At the tail of a quadcopter one part has to hold two aerials and steady the battery leads. Datum: midway between two posts, on the lower frame plate; y points aft, z up; mm.
- Posts: 5 diameter, 35 high, at x ±36, fixed to the lower plate only. The upper plate's underside is at z 39.
- Video jack: 6.35 thread pointing aft at x 0, z 15, with a flange 2 thick and 8 across flats. It must not turn when the aerial is screwed on. The aerial weighs 18 g and reaches 182 aft.
- Control aerial: stands upright at y 16 on a foot 7 across, which starts at z 26. Keep metal away from it.
- Battery leads: 6.5 thick, at x 13.5 and 24.5, z 10.25. They get tugged when packs are changed.
- 400 a year.

Several small jobs in three directions, with light loads and no metal allowed near an aerial, point to a print in PA12 powder.

Two sleeves, 9 mm across, slide over the posts. They are 39 mm high, so the two frame plates trap the part and it needs no screws of its own. A bar 4 mm thick joins them, with a window to save weight.

The jack goes through a 6.5 mm hole. Its flange sits in a hexagon pocket 8.2 mm across flats, inside a raised boss, so one spanner on the nut is enough. At the top a ledge reaches aft and holds the control aerial's foot in a socket 5 mm deep. The socket is 7.2 mm across, a loose fit, so the foot is glued in to keep it from shaking out.

The battery leads lie in two notches open at the bottom, so the part can be lowered over them. Between the notches a 4 mm tongue runs forward. A cable tie round both leads lies in a groove in the tongue, so a tug at the plug ends here and not at the solder joints.

The model, in CadQuery:

```python
"""Antenna holder. It slides over two standoffs, and carries the video jack in a hexagon pocket and the receiver's antenna on a ledge.

The battery leads lie in two notches and are tied to the tongue between them."""

import math

import cadquery as cq

FRAME_H, PLATE_T = 45, 3
UNDERSIDE_Z = 6
FLOOR_Z = UNDERSIDE_Z + PLATE_T
ROOF_Z = UNDERSIDE_Z + FRAME_H - PLATE_T
ESC_T = 2
ESC_SPACER_H = 5
XT90_PITCH = 11
ESC_Z = FLOOR_Z + ESC_SPACER_H
ESC_TOP = ESC_Z + ESC_T
DIPOLE_Y = 137
DIPOLE_FOOT_D = 7
LEDGE_W, LEDGE_T, LEDGE_SOCKET_DEPTH = 11, 7, 5
HOLDER_Y = 121
HOLDER_POST_X = 36
HOLDER_POST_D = 9
HOLDER_T = 4
HOLDER_BAR_Z = (3, 31)
STANDOFF_D = 5
ANTENNA_Z = FLOOR_Z + 15
SMA_HOLE = 6.5
SMA_FLATS = 8
SMA_FLANGE_T = 2
SMA_BOSS_D = 13
XT90_X = 19
BATTERY_LEAD_D = 6.5
TIE_W = 2.5
TIE_T = 1
LEAD_TIE_Y = 113
TONGUE_W = 4
BATTERY_LEAD_Z = ESC_TOP + BATTERY_LEAD_D / 2
UP = (True, True, False)

(low, high), lead_z, tie_y = HOLDER_BAR_Z, BATTERY_LEAD_Z - FLOOR_Z, LEAD_TIE_Y - HOLDER_Y
post_points = [(-HOLDER_POST_X, 0), (HOLDER_POST_X, 0)]
lead_points = [(XT90_X + side * XT90_PITCH / 2, lead_z / 2) for side in (-1, 1)]

posts = cq.Workplane("XY").pushPoints(post_points).circle(HOLDER_POST_D / 2).extrude(ROOF_Z - FLOOR_Z)
bores = cq.Workplane("XY").pushPoints(post_points).circle(STANDOFF_D / 2 + 0.15).extrude(ROOF_Z - FLOOR_Z)
jack_hole = (
    cq.Workplane("XZ")
    .center(0, ANTENNA_Z - FLOOR_Z)
    .circle(SMA_HOLE / 2)
    .extrude(HOLDER_T, both=True)
)
notches = (
    cq.Workplane("XZ")
    .pushPoints(lead_points)
    .slot2D(lead_z + BATTERY_LEAD_D + 0.4, BATTERY_LEAD_D + 0.4, 90)
    .extrude(HOLDER_T, both=True)
)
window = (
    cq.Workplane("XZ")
    .center(-HOLDER_POST_X / 2 - 1, (low + high) / 2)
    .rect(HOLDER_POST_X / 2, high - low - 10)
    .extrude(HOLDER_T, both=True)
    .edges("|Y")
    .fillet(4)
)
boss = (
    cq.Workplane("XZ", origin=(0, -HOLDER_T / 2, ANTENNA_Z - FLOOR_Z))
    .circle(SMA_BOSS_D / 2)
    .polygon(6, (SMA_FLATS + 0.2) / math.cos(math.pi / 6))
    .extrude(SMA_FLANGE_T)
)
ledge = (
    cq.Workplane("XY", origin=(0, 0, high - LEDGE_T))
    .box(LEDGE_W, DIPOLE_Y - HOLDER_Y, LEDGE_T, centered=(True, False, False))
    .union(
        cq.Workplane("XY", origin=(0, DIPOLE_Y - HOLDER_Y, high - LEDGE_T))
        .circle(LEDGE_W / 2)
        .extrude(LEDGE_T)
    )
)
socket = (
    cq.Workplane("XY", origin=(0, DIPOLE_Y - HOLDER_Y, high))
    .circle(DIPOLE_FOOT_D / 2 + 0.1)
    .extrude(-LEDGE_SOCKET_DEPTH)
)
tongue = cq.Workplane("XY", origin=(XT90_X, tie_y + TIE_W, low)).box(
    TONGUE_W, -tie_y - TIE_W, high - low, centered=(True, False, False)
)
tie = cq.Workplane("XY", origin=(XT90_X, tie_y, lead_z))
tie_end = (
    tie.box(TONGUE_W, 3 * TIE_W, BATTERY_LEAD_D + 2 * TIE_T)
    .cut(tie.box(TONGUE_W, TIE_W + 0.4, BATTERY_LEAD_D + 2 * TIE_T, combine=False))
    .union(tie.box(TONGUE_W, TIE_W + 0.4, BATTERY_LEAD_D, combine=False))
)

result = (
    cq.Workplane("XY", origin=(0, 0, low))
    .box(2 * HOLDER_POST_X, HOLDER_T, high - low, centered=UP)
    .union(posts)
    .cut(bores)
    .cut(jack_hole)
    .cut(notches)
    .cut(window)
    .union(boss)
    .union(ledge)
    .cut(socket)
    .union(tongue)
    .union(tie_end)
)
```
